Each of three cookers in a robotic kitchen leans 40° from vertical. A support has to join its sloping carrier plate to a level foot on the deck. 300 a year.

- The cooker's axis meets the foot's top face at its centre, and meets the plate's underside 185 mm further up, at a right angle. Both plates are 3 mm stainless steel.
- Foot: 170 × 160 mm with a 92 mm hole; its screws stand on 150 × 135.
- The drive hangs below the plate along the same axis, 61.5 mm across at most. Its lead leaves through the foot.
- A sensor under the plate begins 59 mm from the axis.
- Cooker, pot and food weigh 12 kg, with their centre about 150 mm to one side of the foot's centre.
- Hot spills and hosing; the drive must stay dry.

The support has to surround a 61.5 mm drive and stay inside 59 mm from the axis. A round tube on the axis does both, and closes the drive off from water. I take stock 304 tube of 101.6 × 2 mm, with a radius of 50.8 mm and an inside of 97.6 mm.

The load bends it with 12 × 9.81 × 0.15 = 18 N m. With a section modulus of 15,300 mm³ that is 1.2 MPa, so strength doesn't set the wall. Two millimetres welds well to the 3 mm plates.

The upper end is sawn square for the carrier plate. The lower end is sawn at 40°, so it stands level on the foot. Measured along the wall, the tube is 143 mm long on its short side and 228 mm on its long side. The saw sets the cooker's lean, and no bracket or machining is needed.

The model, in FreeCAD:

```python
"""Cooker column. z runs up the cooker's leaning axis, from the pot's underside: the carrier plate's underside is at z = -33, and the foot's top face crosses the axis at z = -218.4."""

import math
import FreeCAD as App
import Part
from FreeCAD import Vector

DECK = 880
POT_DEPTH = 145
MOUTH_Z, TILT = 1163, 40
COOKER_PLATE = -30
COOKER_T = 3
COLUMN_D = 101.6
FOOT_GASKET = 1.6


def rod(d, z0, z1):
    return Part.makeCylinder(d / 2, z1 - z0, Vector(0, 0, z0))


def ring(outer, inner, z0, z1):
    return rod(outer, z0, z1).cut(rod(inner, z0, z1))


COOKER_Z = MOUTH_Z - POT_DEPTH * math.cos(math.radians(TILT))
COLUMN_END = -(COOKER_Z - DECK - FOOT_GASKET - COOKER_T) / math.cos(math.radians(TILT))

column = ring(COLUMN_D, COLUMN_D - 4, COLUMN_END - 60, COOKER_PLATE - COOKER_T)

# everything below the foot's top face
below = Part.makeBox(200, 200, 100, Vector(-100, -100, -100))
below.rotate(Vector(0, 0, 0), Vector(1, 0, 0), -TILT)
below.translate(Vector(0, 0, COLUMN_END))

result = column.cut(below)
Part.show(result)
```
